- Protects the three motor leads on top of a drone's arm from grass, knocks and the propeller's wash.
- The leads are 2.2 mm thick and lie side by side at 2.4 mm pitch, 0.1 mm above the arm.
- The arm's top is flat and 15 mm wide. Measured from the aircraft's centre, a clamping plate ends at 40 mm and the motor's guard begins at 194.5 mm. The leads climb away from the arm at both ends.
- It must come off again when a motor is changed, and the arm can't be drilled.
- Outdoors, -10 to 40 °C.
- Four per aircraft, 12,000 a year.

The section is the same all along, so the cover is a polycarbonate profile, sawn to 128 mm. Polycarbonate stands knocks in the cold.

The three leads are 7.0 mm wide together and reach 2.3 mm above the arm. The channel inside is 7.6 mm wide and 2.6 mm high, which leaves 0.3 mm at each side and above.

Walls of 1.2 mm give two long feet for strips of foam tape. The tape holds without holes and peels off for a repair. The roof is 1 mm, and the outer corners are rounded by 1.9 mm so that grass slides off. At 10 mm wide and 3.6 mm high it keeps 2.5 mm inside the arm's edges.

It covers the arm from 51 to 179 mm, and the free lengths at the ends let the leads bend up to the motor and the electronics.

CAD program (CadQuery, mm):

```python
"""Wire cover. x runs outward along the arm and starts 51 mm from the aircraft's centre; z is up from the cover's feet."""

import cadquery as cq

COVER_FROM, COVER_TO, COVER_W, COVER_H, COVER_WALL, COVER_ROOF = 51, 179, 10, 3.6, 1.2, 1

channel = (
    cq.Workplane("XY")
    .box(COVER_TO - COVER_FROM, COVER_W - 2 * COVER_WALL, COVER_H - COVER_ROOF, centered=(False, True, False))
    .edges("|X and >Z")
    .fillet(0.8)
)

cover = (
    cq.Workplane("XY")
    .box(COVER_TO - COVER_FROM, COVER_W, COVER_H, centered=(False, True, False))
    .edges("|X and >Z")
    .fillet(1.9)
    .cut(channel)
)

result = cover
```
